This rod links an air piston to a sliding carriage and pulls it with up to 1,261 N. Measured from the floor of the piston's socket, which is 20.05 mm across, 8 mm deep and has an M12 thread 25 mm deep behind it, the carriage's rear face lies at 777 mm. The carriage has an M12 thread through an 18 mm web. The rod slides 700 mm through a 20 mm H7 bronze bush and a 20 mm lip seal. With the piston right in, the bush ends 11 mm short of the carriage. Fitters need to hold the rod with a spanner. The air may be damp. Yearly need: 120.

Seal and bush decide the surface: hard, smooth and free of rust. I use hardened shafting, ground to 19.92 mm and chromed 15 micrometres thick, which makes 19.95 mm and leaves 0.05 mm in the bush.

The 777 mm between the two shoulders is the working length. A 22 mm M12 stud goes into the piston and a 16 mm one into the carriage's web. The weakest section is the relief behind each thread, about 9.5 mm across: 1,261 N over 71 mm2 is 18 MPa.

Two flats, 17 mm apart, take a spanner at the carriage end. They are 10 mm long, so with the piston right in they still stop 1 mm short of the bush. A 1.5 mm chamfer on that end eases the rod through the seal. Studs and flats are cut before grinding and plating, and the threads are masked.

The model, in build123d:

```python
"""Piston rod."""

import math
from build123d import *

M12 = (12, 1.75)
FINE_EDGE = 0.5
RELIEF = 3
CYLINDER_END = -780
REAR_CAP_L = 50
PISTON_L = 36
BUMPER_T = 3
ROD_GROUND_D, ROD_FLATS, ROD_FLAT_L = 19.92, 17, 10  # 19.95 over its chrome, in a bush of 20 H7; flats for a spanner
CUSHION_L = 14
ROD_SOCKET = 8
ROD_STUDS = (22, 16)
REAR_FACE = CYLINDER_END + REAR_CAP_L  # the cylinder's rear inner face
CARRIAGE_IN = 146
CARRIAGE_BACK = 54
PISTON_IN = REAR_FACE + BUMPER_T + PISTON_L  # the piston's front face, drawn right in
ROD_L = CARRIAGE_IN - CARRIAGE_BACK - (PISTON_IN + CUSHION_L - ROD_SOCKET)
Y = Vector(0, 1, 0)
UP = (Align.CENTER, Align.CENTER, Align.MIN)
SIDES = (1, -1)


def facing(at, axis, toward=None):
    """A place whose z runs along axis, and whose x points toward."""
    return Plane(origin=Vector(at), x_dir=toward, z_dir=axis).location


def section(*corners):
    """Half section of a round piece about z. A corner is (diameter, z), or (diameter, z, chamfer)."""
    spots, points = [Vector(c[0] / 2, c[1]) for c in corners], []
    for k, (here, corner) in enumerate(zip(spots, corners)):
        beside = (spots[k - 1], spots[(k + 1) % len(spots)])
        points += [here + (p - here).normalized() * corner[2] for p in beside] if corner[2:] else [here]
    with BuildSketch(Plane.XZ) as half:
        Polygon(*points, align=None)
    return half.sketch


def stud(thread, shoulder, tip):
    """From a shoulder, through the relief, to the chamfered tip of a male thread."""
    (d, pitch), way = thread, math.copysign(1, tip - shoulder)
    root, runout = round(d - 1.4 * pitch, 1), shoulder + way * RELIEF
    return [(root, shoulder), (root, runout), (d, runout), (d, tip, round(0.7 * pitch, 1))]


rear, front = -ROD_STUDS[0], ROD_L + ROD_STUDS[1]
with BuildPart() as rod:
    revolve(section((0, rear), *stud(M12, 0, rear)[::-1], (ROD_GROUND_D, 0, FINE_EDGE), (ROD_GROUND_D, ROD_L, 1.5), *stud(M12, ROD_L, front), (0, front)))
    with Locations(*[facing((0, s * ROD_FLATS / 2, ROD_L), s * Y) for s in SIDES]):
        Box(2 * ROD_FLAT_L, 2 * ROD_FLAT_L, 5, align=UP, mode=Mode.SUBTRACT)

result = rod.part
```
